A spring-loaded slide holds up the loaded floor flap of a bait boat until a servo draws it back.

Datum: inner face of the housing's front wall; y aft.
- It runs in a channel 12.5 mm wide and 42.5 long. The front wall has a notch for a nose about 6 mm wide.
- The channel is open above. Two ribs of the hull cross it 5.25 mm above its floor, at y = 0.8 to 2.4 and 31.5 to 33.1, and keep the slide from tipping or lifting.
- The flap's end is at y = −2.6. Its underside rests 5 mm above the channel's floor and presses down with 9 N, or 18 N in a jerk.
- A crank pin, 5 mm thick, comes from above to 1.2 mm over the floor. It moves aft from y = 18.3 to 25.1, straying 0.4 mm to either side. That movement must free the flap.
- With the crank at rest, the angler must be able to snap the flap shut from below. The flap's upper edge is bevelled 30° from upright.
- The return spring is 4.8 mm outside and 4.0 inside, and bears on the channel's rear end, 15 mm long at rest.
- Wet, gritty, no grease. Two per boat: 12,000 a year.

The slide must obey the crank, yet move without it when the flap is pushed shut. A long window does both. The pin rests 0.2 mm from the window's aft end, so drawing starts at once and gives 6.5 mm of travel. When the flap pushes the slide back, the window just runs past the standing pin.

The nose is 5.6 mm long and so reaches 3 mm under the flap; the stroke pulls it 3.5 mm clear. Its underside slopes 30° from upright to match the flap's bevel, leaving a 0.6 mm land at the tip. The top is flat, so the load cannot push the slide open.

Acetal slides on plastic without grease and hardly swells. The body is 12 mm wide, 5 thick and 35 long, with square shoulders beside the nose as its stop. A pocket at the back takes the spring on a moulded spigot, which keeps it straight. The nose is cored from below to keep its walls even.

CAD program (CadQuery, mm):

```python
"""Latch. Its stop face lies on y = 0. The long window lets the flap snap shut past the crank."""

import math
import cadquery as cq

DRAFT = math.tan(math.radians(1))
RIB_DRAFT = math.tan(math.radians(0.6))
HINGE_Z = 133.1
FLAP_CATCH = 1.9
BOX_Z = 124
BOX_FLOOR = 2.2
LATCH_Z = BOX_Z + BOX_FLOOR
LATCH_W = 12
LATCH_T = HINGE_Z - FLAP_CATCH - LATCH_Z
LATCH_L = 35
NOSE_W, NOSE_L, NOSE_LAND, WINDOW_W, WINDOW_Y, SPRING_SEAT = 6, 5.6, 0.6, 6.6, (2.5, 21), 27.5
LEAD_IN = math.tan(math.radians(30))
SPRING_D = 4.8
SPRING_WIRE = 0.4


def both(half):
    """The closed outline, anticlockwise, of which this is the half at +x."""
    return [*half, *[(-x, y) for x, y in reversed(half)]]


def inset(points, by):
    """An anticlockwise outline drawn in, level, by that much."""
    out = []
    for a, b, c in zip(points[-1:] + points[:-1], points, points[1:] + points[:1]):
        m, n = (cq.Vector(p[1] - q[1], q[0] - p[0], 0).normalized() for p, q in ((a, b), (b, c)))
        move = (m + n) * (by / (1 + m.dot(n)))
        out.append((b[0] + move.x, b[1] + move.y))
    return out


def block(x0, x1, y0, y1, root, end, draft=RIB_DRAFT):
    """Has this outline at its free end, and grows toward its root by the draft."""
    grow = 2 * draft * (end - root)
    return (
        cq.Workplane("XY", origin=((x0 + x1) / 2, (y0 + y1) / 2, root))
        .rect(x1 - x0 + grow, y1 - y0 + grow)
        .workplane(offset=end - root)
        .rect(x1 - x0, y1 - y0)
        .loft(ruled=True)
    )


w, slot, nose, mid = LATCH_W / 2, WINDOW_W / 2, NOSE_W / 2, LATCH_T / 2
outline = both([(nose, -NOSE_L), (nose, 0), (w, 0), (w, LATCH_L), (slot + 0.2, LATCH_L), (slot, SPRING_SEAT)])
latch = (
    cq.Workplane("XY")
    .polyline(outline).close()
    .workplane(offset=LATCH_T)
    .polyline(inset(outline, -RIB_DRAFT * LATCH_T)).close()
    .loft(ruled=True)
)
for span in (WINDOW_Y, (WINDOW_Y[1] + 2.3, SPRING_SEAT - 2.3)):
    latch = latch.cut(block(-slot, slot, *span, -1, LATCH_T + 1))
latch = latch.cut(block(1.9 - nose, nose - 1.9, -2, WINDOW_Y[0] - 1.5, -1, mid + 0.3))  # cores the nose

# the flap pushes it back by this slope
tip = -NOSE_L - LEAD_IN * NOSE_LAND
slope = (
    cq.Workplane("YZ")
    .polyline([(tip, LATCH_T), (tip, -1), (tip + LEAD_IN * (LATCH_T + 1), -1)])
    .close()
    .extrude(w, both=True)
)
latch = latch.cut(slope)

# the post that holds the spring
post_l = LATCH_L - SPRING_SEAT
post_r = (SPRING_D - 2 * SPRING_WIRE - 0.9) / 2
post = cq.Solid.makeCone(
    post_r + DRAFT * post_l, post_r, post_l, cq.Vector(0, SPRING_SEAT - 1, mid), cq.Vector(0, 1, 0)
)
latch = latch.union(cq.Workplane(obj=post))

result = latch
```
